Two cameras ride on top of a drone's computer stack, isolated from rotor vibration. Design the deck that carries them.
- Datum: the centre of the stack, nose toward -x.
- It rests on four soft mounts, 8 mm across and 3 N/mm each, with M3 threads at x = ±47.5 and y = ±45.2 mm.
- Both camera brackets share two M3 screws at x = -34, y = ±18 mm. Cameras and brackets weigh about 0.18 kg, and the cameras' faces are at x = -70.
- The computer's blower draws air 14 mm below the deck, through a ring 42 mm outside and 20 mm inside, centred at x = 6.
- A mast passes at y = 68 mm.
- In plain bounce, deck and cameras together should ring below 40 Hz. Landings reach 5.5 g.
- The rotors turn at 83 Hz in hover and at 110 Hz at most.
- 12 a year.

Four mounts give 12 N/mm, and to ring below 40 Hz on that the deck and its load must weigh at least 0.19 kg. A 3 mm acrylic plate, 125 x 120 mm, weighs about 36 g with its openings and brings the total to some 0.22 kg, or 37 Hz for a central load. The cameras hang forward, so the bounce is slower, but a rocking mode lies higher. On a stiff deck it would lie by estimate near 75 Hz, so close to the rotors' 83 Hz in hover that it would swell their shaking.

So this deck bends behind the cameras: its slots leave only a 12 mm strip at each side. Over the slots' 60 mm the two strips give about 1.9 N/mm at the rear mounts. In line with those mounts' 6 N/mm that makes 1.4 N/mm, a quarter of what a stiff deck has. The rear no longer rocks along, which leaves some 0.6 of the inertia, and the rocking falls to 75 x √(0.24 / 0.6), or some 47 Hz.

The rear edge then swings by itself on its two mounts. Some 15 g on 7.9 N/mm would ring near 115 Hz, too close to the rotors' 110 Hz, so a bay of 76 x 14.5 mm between the mounts takes 4 g off and lifts this to some 135 Hz. Both modes are estimates, and must be measured against the rotors' speed before the deck flies. A weight over the rear mounts would only bring the edge's swing down toward the 83 Hz of hover, and the aircraft is already at its takeoff limit of 3.6 kg. An ultralight deck would work against its own mounts.

The front 44 mm stays whole, because the cameras hang there. At 5.5 g they pull with about 10 N; across the 90 mm between mounts that makes some 3 MPa, safe for acrylic. The pull acts some 10 mm ahead of the front mounts, so the side strips bear at most 0.1 N m, or some 3 MPa too.

Behind it, five slots of 96 x 8 mm lie over the blower, with 5 mm ribs between them. They open about 3,770 mm², against 1,070 mm² in the blower's own inlet, so the deck does not choke it. The front edge is at x = -62.5, behind the cameras' faces and out of their view. The side edge keeps 8 mm from the mast for the deck's sway. It is cut flat by laser.

The part in build123d (millimetres):

```python
"""Top deck."""

from build123d import *

M3_CLEAR = 3.4
POSTS = [(x, y) for x in (-47.5, 47.5) for y in (-45.2, 45.2)]  # the 95 x 90.4 mm holes of a 4 inch computer board
DECK = (125, 120)
DECK_T = 3
BRACKET_SCREWS = [(-34, -18), (-34, 18)]


def deck_outline():
    with BuildSketch() as outline:
        RectangleRounded(*DECK, 3)
        with Locations(*POSTS):
            Circle(M3_CLEAR / 2, mode=Mode.SUBTRACT)
    return outline.sketch


outline = deck_outline()
with BuildPart() as deck:
    with BuildSketch():
        add(outline)
        with Locations((12, 0)), GridLocations(13, 1, 5, 1):  # air for the computer's fan; so long that the deck bends behind the cameras
            SlotOverall(96, 8, rotation=90, mode=Mode.SUBTRACT)
        with Locations((DECK[0] / 2, 0)):  # a bay lightens the rear edge, which so rings above the rotors' speed
            RectangleRounded(29, 76, 4, mode=Mode.SUBTRACT)
        with Locations(*BRACKET_SCREWS):
            Circle(M3_CLEAR / 2, mode=Mode.SUBTRACT)
    extrude(amount=DECK_T)

result = deck.part
```
